A column at the front of a delivery robot holds its touch screen. This piece joins the column to the robot's frame. People lean on the screen, so strength matters here.

All positions are from the column's axis, across x along the robot:
- Column: aluminium profile, 158 x 56 mm, with four M6 threads in its end on 132 x 40.
- Frame: four M6 threads on 206 x 30, below a flat aluminium packing plate. The screws must go in from above with the column already attached.
- Two cable ways, 30 mm in diameter, 50 mm to each side.
- Load: 250 N fore or aft, 589 mm above the column's lower end.
- It stays in view. 800 a year.

The column is screwed from below and the frame from above, so a flat plate wider than the column does the job. It is 230 x 66 mm, laser-cut and powder-coated. The column's screws are countersunk into its underside so that it sits flat.

The push gives about 149 N m at the underside. Over the 48 mm from the plate's edge to the far pair of frame screws, each of them pulls with 1555 N. They stand 37 mm outside the column's screws, so each corner bends with 57 N m. With the full countersink discounted, 19.6 mm of width is left. At 8 mm thick that means 275 MPa, within S355 but not S235; at 6 mm it would be 490 MPa.

Two 30 mm holes pass the cables inside the column.

The part in build123d (millimetres):

```python
"""Mast foot."""

from build123d import *

PORT_PITCH, MAST_CABLE_X, MAST_CABLE_D = (132, 40), 50, 30
FOOT_L, FOOT_D, FOOT_T, FOOT_PITCH = 230, 66, 8, (206, 30)
CLEAR = {3: 3.4, 4: 4.5, 5: 5.5, 6: 6.6, 8: 9}  # ISO 273 medium
COUNTERSINK = {4: 8.96, 6: 13.44}  # ISO 10642
SIDES = (1, -1)
UP = (Align.CENTER, Align.CENTER, Align.MIN)
FLIP = Rot(180, 0, 0)


def grid(pitch, x=0, y=0):
    """The four corners of a hole pattern about x, y."""
    return [(x + i * pitch[0] / 2, y + j * pitch[1] / 2) for i in SIDES for j in SIDES]


def both(x, ys):
    """Places at x on the left and on the right."""
    return [(s * x, y) for s in SIDES for y in ys]


def pad(w, h, r=0, at=(0, 0, 0)):
    """A rectangle with round corners, to be extruded."""
    with BuildSketch(Plane(at)) as section:
        RectangleRounded(w, h, r) if r else Rectangle(w, h)
    return section.sketch


def rods(d, places, z0, z1, frame=Location()):
    """Round bars along the frame's z: bosses when added, holes when subtracted."""
    with BuildPart() as bars:
        with Locations(*[frame * Pos(x, y, z0) for x, y in places]):
            Cylinder(d / 2, z1 - z0, align=UP)
    return bars.part


CUT = Mode.SUBTRACT

with BuildPart() as foot:
    extrude(pad(FOOT_L, FOOT_D, 8), amount=FOOT_T)
    add(rods(CLEAR[6], grid(FOOT_PITCH), 0, FOOT_T), mode=CUT)
    add(rods(MAST_CABLE_D, both(MAST_CABLE_X, [0]), 0, FOOT_T), mode=CUT)
    with Locations(*[Pos(x, y) * FLIP for x, y in grid(PORT_PITCH)]):
        CounterSinkHole(CLEAR[6] / 2, COUNTERSINK[6] / 2, counter_sink_angle=90)

result = foot.part
```
